- Clear window over the small display of an outdoor machine's control panel.
- Opening in the plastic deck: 26 × 82 mm, corners of radius 3. Round it the deck has a recessed seat for the window, 1.3 deep and 32.6 × 88.6 at its mouth.
- A printed film is glued over the deck, with the same opening. Its underside lies 0.3 below the deck's surface, and it reaches at least 7 beyond the opening.
- The display's face lies 2.0 below the deck's surface and must never be touched.
- A fingertip may press anywhere on the window with 10 N.
- Rain and sun; water must not get past it.
- 20,000 a year.

A flat clear piece needs no mould: it is die-cut from polycarbonate sheet, which takes a knock without cracking. Plain polycarbonate yellows and turns brittle in the sun, so the sheet is a UV-protected grade, laid with its protected side up. The window's shape is the same either way up, so a printed masking film marks that side, and stays on until the window lies in its seat.

It laps the opening by 3 all round, so it measures 32 × 88 with corners of radius 6. That border gives the glue a continuous band, on the deck below and on the film above, and stays well inside the film's 7 mm.

There is 1.7 between film and display. A thickness of 1 leaves 0.7 to bend into. With the edges merely resting, 10 N in the middle bends it by 0.0169 × 10 × 26² / 223 = 0.5, where 223 N mm is the sheet's bending stiffness. The glued edge stiffens it further.

The part in OpenSCAD (millimetres):

```openscad
// Display lens, die-cut from UV-protected polycarbonate sheet, protected side up. z = 0 is its underside, 1.3 below the deck's surface; x and y are the machine's, and the opening's centre is at (98, 0).

$fn = 96;

LENS_THICK = 1;
LENS_LAP = 3;
DISPLAY = [85, 111, -41, 41, 3];  // x0, x1, y0, y1, corner radius


// A rectangle from (x0, y0) to (x1, y1) with rounded corners.
module box(x0, x1, y0, y1, radius) {
    translate([x0 + radius, y0 + radius])
        offset(r = radius)
            square([x1 - x0 - 2 * radius, y1 - y0 - 2 * radius]);
}


linear_extrude(LENS_THICK)
    offset(r = LENS_LAP)
        box(DISPLAY[0], DISPLAY[1], DISPLAY[2], DISPLAY[3], DISPLAY[4]);
```
